The belly of a hexacopter needs a weather cover that also wraps the undersides of its six arm roots. Datum: body axis and arm plane (z = 0), nose toward -y, mm.

1. Meet the upper cover at z = 0: a 352 circle with arm roots every 60°, 51 across at radius 313. A rubber strip, stuck inside this cover's rim, laps the joint against rain.
2. Sit on arm sockets 48.4 across, with M2.5 screws at radius 296, below and at both sides, and a 3.8 mm peg at radius 284 below.
3. Fix to four M3 posts ending at z = -44, at (±76, ±68). Landing tubes start at z = -48.
4. Pass brackets 12 x 23 at (±105, ±26), 9 mm posts at (±58, ±44), a 10 mm socket at (51.5, -89) and a 6.35 mm aerial at (0, 106).
5. Carry a 16 mm stop button at bearing 90° and aerials at 30° and 150°, facing 40° down.
6. Let air in and out under 50 mm filters at (51.5, 89) and (0, -85).
7. No flight loads but the bending of the arm roots: at full thrust each socket tilts 0.5° (0.0089 rad) and lifts 0.7 mm at radius 287, where the cover begins to bear on it; rain, -20 to 65 °C; 120 yearly.

This is a large, shallow cover that carries only itself, small fittings and a push on the button, and bends with the arm roots, so a 1.3 mm ASA wall is enough. Even if the body held a stub rigidly, 111 mm from the socket's seat, full thrust would strain it by (6 x 0.71 / 111² - 2 x 0.0089 / 111) x 33 = 0.6%, about 13 MPa against a yield of some 40 MPa. It is formed over a male tool from 2 mm sheet, which the half-round stubs stretch by π/2 to about 1.3 mm, then routed and drilled; 120 a year would not repay an injection mould this size.

The floor is flat and 45.3 mm below the arm plane. It rests on the posts and clears the landing tubes by 2.7 mm, or by 2 mm where the floor keeps the sheet's full thickness. Elliptical flanks rise to the rim, and 14 mm blends join the six half-round stubs, so the sheet meets no sharp inner corner there. The rim stops 0.05 mm short of the arm plane, so that the shell seats on the sockets and not on the other cover.

Three flats under the tail give the button and aerials square seats. Five slots, 5 mm wide, lie under each filter. The holes for the 9 mm posts are 9.6 mm, and the 0.3 mm gap round each of these posts drains the belly.

The other holes leave room for heat. From 20 to 65 °C the ASA outgrows the aluminium frame by about 0.07 mm per metre and kelvin: 0.93 mm at the stub screws, 0.89 mm at the pegs, 0.33 mm at the brackets and 0.32 mm at the M3 posts. Round holes of 3.3 and 4 mm would leave the stub screws and pegs only 0.4 and 0.1 mm of play, so they have slots along the arm, 3.3 x 5 and 4 x 6 mm, with 1.25 and 1.1 mm each way. That is also enough at -20 °C and full thrust, when the cover has shrunk by 0.83 mm at the screws and 0.80 mm at the pegs, and the tilt carries the socket's underside 0.0089 x 25 = 0.22 mm outward: 1.05 and 1.02 mm in all. The M3 holes are 4 mm, with 0.5 mm of play where 3.4 mm would leave 0.2 mm, and the bracket openings are 13 x 24 mm, with 0.5 mm all round.

The cover's screws have a locking patch and are tightened only until it lies snug, so that it can slide under their heads. Those at the sides of the sockets sit half in the upper cover, whose designer is asked for the same 3.3 x 5 mm slots at all its stub screws.

The part in CadQuery (millimetres):

```python
"""Lower shell."""

import math
import cadquery as cq

ARMS = 6
BELLY_HOLE_D = 4  # for M3, with room for the shell to grow in the heat
BODY_R, SKIN = 176, 1.3
BELLY_FLAT_R = 120
FACET_BEARINGS, FACET_R, FACET_Z, FACET_DIP, FACET = (30, 90, 150), 165, -24, 40, (32, 64, 5)  # flats under the tail for the stop button and two aerials
STUB_END, STUB_BLEND, STUB_SLOT = 313, 14, (5, 3.3)  # slots for M2.5, long along the arm, in which the shell grows and shrinks
STUB_ROWS = [(120, 32), (175, 33), (215, 33.5), (240, 32.7), (266, 29.3), (290, 25.5)]  # along the arm, radius
STUB_R, RIM_GAP = STUB_ROWS[-1][1], 0.1  # the rims stand just apart, so that each shell seats on the sockets
PLATE_T = 2
ROOT_H = 48
DECK_TOP = -ROOT_H / 2
DECK_Z = DECK_TOP - PLATE_T
BELLY_POST_L, BELLY_POSTS = 18, [(x, y) for x in (-76, 76) for y in (-68, 68)]  # the lower shell is screwed to these four M3 posts
BELLY_H = BELLY_POST_L + SKIN - DECK_Z
DECK_EYE_R = 103
JOINT_R = 326
PAWL_PEG_X = -42
PAWL_SLOT = (6, 4)  # long along the arm too; its width clocks the peg
STUB_SCREW_X = -30
RADIAL_ANGLES, UNDERNEATH = (0, 90, 180, 270), 180
ARCH_Y = 26
BRACKET = (12, 23, 3)
BRACKET_X = 105
BRACKET_SLOT = (BRACKET[0] + 1, BRACKET[1] + 1, BRACKET[2] + 0.5)  # openings in the belly
sin = lambda a: math.sin(math.radians(a))
cos = lambda a: math.cos(math.radians(a))
POSTS = [(x, y) for x in (-58, 58) for y in (-44, 44)]
POST_HOLE = 9.6
OUTLET_D = 10
OUTLET_AT = (DECK_EYE_R * cos(300), DECK_EYE_R * sin(300))  # the 10 mm socket, toward the nose
SMA_HOLE = 6.5
WHIP_Y = 106
BUTTON_HOLE = 16.2
FAN_BEARING = 60
FAN = (DECK_EYE_R * cos(FAN_BEARING), DECK_EYE_R * sin(FAN_BEARING))
VENTS = [FAN, (0, -85)]
LOUVRE_W, LOUVRES = 5, {-16: 22, -8: 36, 0: 40, 8: 36, 16: 22}  # slots under each filter: their lengths, by their y
BEARINGS = [360 / ARMS * k for k in range(ARMS)]
BRACKETS = [(x, y) for y in (ARCH_Y, -ARCH_Y) for x in (BRACKET_X, -BRACKET_X)]


def turned(axis, angle):
    """A turn about an axis through the origin."""
    return cq.Location((0, 0, 0), axis, angle)


FACETS = [
    turned((0, 0, 1), a) * cq.Location((FACET_R, 0, FACET_Z)) * turned((0, 1, 0), 90 + FACET_DIP)
    for a in FACET_BEARINGS
]  # their z points outward
FACET_HOLES = (SMA_HOLE, BUTTON_HOLE, SMA_HOLE)


def radial(x, radius, angle):
    """A place on a tube that lies along x; its z points outward, at that angle from the top."""
    return cq.Location((x, 0, 0)) * turned((1, 0, 0), angle) * cq.Location((0, 0, radius))


def hull(inset, end=STUB_END):
    """The lower half of the body with its six stubs, solid, inset from the skin."""
    stub = (
        cq.Workplane("XY")
        .spline([(x, r - inset) for x, r in STUB_ROWS], tangents=[(1, 0), (1, 0)])
        .lineTo(end, STUB_R - inset)
        .lineTo(end, 0)
        .lineTo(STUB_ROWS[0][0], 0)
        .close()
        .revolve(180, (0, 0, 0), (-1, 0, 0))
    )
    section_plane = cq.Plane(origin=(0, 0, 0), xDir=(cos(30), sin(30), 0), normal=(sin(30), -cos(30), 0))
    half = (
        cq.Workplane(section_plane)
        .moveTo(0, inset - BELLY_H)
        .lineTo(BELLY_FLAT_R, inset - BELLY_H)
        .ellipseArc(BODY_R - BELLY_FLAT_R - inset, BELLY_H - inset, 270, 360)
        .lineTo(0, 0)
        .close()
        .revolve(360, (0, 0, 0), (0, 1, 0))
    )
    for a in BEARINGS:
        half = half.union(stub.rotate((0, 0, 0), (0, 0, 1), a))
    roots = half.edges().filter(lambda e: e.geomType() == "BSPLINE" and e.Center().z < -5)
    half = roots.fillet(STUB_BLEND + inset)
    flat = cq.Workplane("XY").box(*FACET, centered=(True, True, False)).val()
    for facet in FACETS:
        half = half.cut(cq.Workplane(obj=flat.moved(facet * cq.Location((0, 0, -inset)))))
    return half


STUB_SCREWS = [
    turned((0, 0, 1), a) * radial(JOINT_R + STUB_SCREW_X, STUB_R, turn) for a in BEARINGS for turn in RADIAL_ANGLES
]
PAWL_PEGS = [turned((0, 0, 1), a) * radial(JOINT_R + PAWL_PEG_X, STUB_R + 0.5, UNDERNEATH) for a in BEARINGS]

shell = hull(0).cut(hull(SKIN, STUB_END + 2))
shell = shell.cut(
    cq.Workplane("XY", origin=(0, 0, -RIM_GAP / 2)).box(700, 700, 10, centered=(True, True, False))
)

for places, slot in ((STUB_SCREWS, STUB_SLOT), (PAWL_PEGS, PAWL_SLOT)):
    cutter = cq.Workplane("XY", origin=(0, 0, -2 * SKIN)).slot2D(*slot).extrude(4 * SKIN).val()
    shell = shell.cut(cq.Compound.makeCompound([cutter.moved(place) for place in places]))

openings = cq.Workplane("XY").pushPoints(BELLY_POSTS).circle(BELLY_HOLE_D / 2)
for v, length in LOUVRES.items():
    openings = openings.pushPoints([(x, y + v) for x, y in VENTS]).slot2D(length, LOUVRE_W)
openings = (
    openings.pushPoints(POSTS)
    .circle(POST_HOLE / 2)
    .pushPoints([OUTLET_AT])
    .circle(OUTLET_D / 2 + 0.1)
    .pushPoints([(0, WHIP_Y)])
    .circle(SMA_HOLE / 2)
    .extrude(-BELLY_H - 1)
)
bracket_slots = (
    cq.Workplane("XY")
    .pushPoints(BRACKETS)
    .rect(*BRACKET_SLOT[:2])
    .extrude(-BELLY_H - 1)
    .edges("|Z")
    .fillet(BRACKET_SLOT[2])
)
shell = shell.cut(openings).cut(bracket_slots)

for facet, d in zip(FACETS, FACET_HOLES):
    shell = shell.cut(cq.Workplane(cq.Plane(facet)).circle(d / 2).extrude(-2 * SKIN))

result = shell
```
